A leaf shear's thin moving blade must be clamped to a servo horn and backed along its length.

- Datum: servo axis, on the blade's upper face; the blade points to -x.
- Blade: steel, 1.8 mm thick and 14.5 mm wide at the tip, lying on the horn. Its cutting edge runs at y = -9.5 mm from x = -20 to -79 mm, on the lower face; a 35° bevel takes the upper face back to y = -6.9 mm there.
- Horn: M3 thread on the axis. Two 3 mm pins at x = ±7 mm pass through the blade and stand 0.7 mm above it.
- A screw head, 5.7 mm wide and 1.65 mm high, stands on the blade at (-17.3, -2.4).
- A grip bar under the blade is held by 2.2 mm tapping screws from above, at x = -74 and -28 mm, y = 0.
- Load: a stalled servo gives 2 N m.
- Leaves and stalks must reach the edge freely. Damp air, plant sap.
- 5 a year.

A stalled servo puts 2 N m / 79 mm = 25 N on the blade's tip. That force lies in the blade's plane, where the steel is at least 14.5 mm deep and gives less than 0.1 mm. Flatwise the blade is only 1.8 mm thick, so the jaw backs it over its whole length, as a bar of 102 × 22.5 mm, 4 mm thick. A rib 12 mm wide along the cutting side makes it 5.5 mm there. In PETG this adds only about a third to the steel's own stiffness: 2 GPa × 237 mm⁴ = 0.47 N m² against 200 GPa × 7 mm⁴ = 1.4 N m². Against a stalk that wedges the blades apart, the steel still does most of the work.

I print it in PETG, which stands damp and sap. Its lower face lies on the printer's bed, so the face that clamps the blade comes out flat.

That face has blind pockets for what stands above the blade: two of 3.3 mm for the driving pins and one of 6.2 mm for the screw head, all 2 mm deep. A 3.4 mm hole takes the axis screw, and two 2.4 mm holes the grip bar's screws.

The front edge stays 1 mm behind the cutting edge, so stalks meet steel first. It overhangs the blade's bevel by 1.6 mm. Sap and fibres gather in the gap below it, which is up to 1.1 mm high and must be brushed out. The top also has a shallow notch and two dimples.

The part in OpenSCAD (millimetres):

```openscad
// Jaw.

$fn = 96;

eps = 0.01;

M3_HOLE = 3.4;
KEY_HOLE = 6.2;
LEAD_IN = 0.4;  // chamfer at the mouth of a seat
HORN_R = 7;
RIDE_R = 17.5;
RIDE_ANGLE = 188;
JAW_X = [-83, 19];
JAW_Y = [-8.5, 14];
JAW_T = 4;
JAW_RIB = 1.5;
JAW_RIB_X = [-81.5, -17];
JAW_RIB_Y = 3.5;
JAW_NOTCH = [[-13, -10], [-6.5, -2]];
JAW_DIMPLES = [-79, -21];
JAW_SCREWS = [[-74, 0], [-28, 0]];
JAW_SCREW_HOLE = 2.4;
JAW_PINS = [[HORN_R, 0], [-HORN_R, 0]];
JAW_PIN_HOLE = 3.3;
JAW_POCKET = 2;
JAW_CORNER = 1;
JAW_CHAMFER = 0.6;

RIDE_AT = RIDE_R * [cos(RIDE_ANGLE), sin(RIDE_ANGLE)];

module block(xs, ys, zs) {
    translate([xs[0], ys[0], zs[0]])
        cube([xs[1] - xs[0], ys[1] - ys[0], zs[1] - zs[0]]);
}

// Holes that run up from z = 0 at each point.
module holes(d, points, depth) {
    for (p = points)
        translate([p[0], p[1], -eps])
            cylinder(d = d, h = depth + eps);
}

// Lead-in chamfers of holes that run up from z = 0 at each point.
module mouths(d, points) {
    for (p = points)
        translate([p[0], p[1], -eps])
            cylinder(r1 = d / 2 + LEAD_IN + eps, r2 = d / 2 - LEAD_IN, h = 2 * LEAD_IN + eps);
}

// Plate with rounded corners and a chamfered top edge.
module blade() {
    hull()
        for (x = [JAW_X[0] + JAW_CORNER, JAW_X[1] - JAW_CORNER],
             y = [JAW_Y[0] + JAW_CORNER, JAW_Y[1] - JAW_CORNER])
            translate([x, y, 0]) {
                cylinder(r = JAW_CORNER, h = JAW_T - JAW_CHAMFER);
                cylinder(r = JAW_CORNER - JAW_CHAMFER, h = JAW_T);
            }
}

module jaw() {
    difference() {
        union() {
            blade();
            block(JAW_RIB_X, [JAW_Y[0], JAW_RIB_Y], [0, JAW_T + JAW_RIB]);  // backs the blade
        }
        block(JAW_NOTCH[0], JAW_NOTCH[1], [JAW_T - JAW_RIB, JAW_T + eps]);
        for (x = JAW_DIMPLES)
            block([x - 1, x + 1], [-0.8, 0.8], [JAW_T, JAW_T + JAW_RIB + eps]);
        holes(M3_HOLE, [[0, 0]], JAW_T + eps);
        holes(JAW_SCREW_HOLE, JAW_SCREWS, JAW_T + JAW_RIB + eps);
        holes(KEY_HOLE, [RIDE_AT], JAW_POCKET);
        holes(JAW_PIN_HOLE, JAW_PINS, JAW_POCKET);  // driving pins
        mouths(JAW_PIN_HOLE, JAW_PINS);
    }
}

jaw();
```
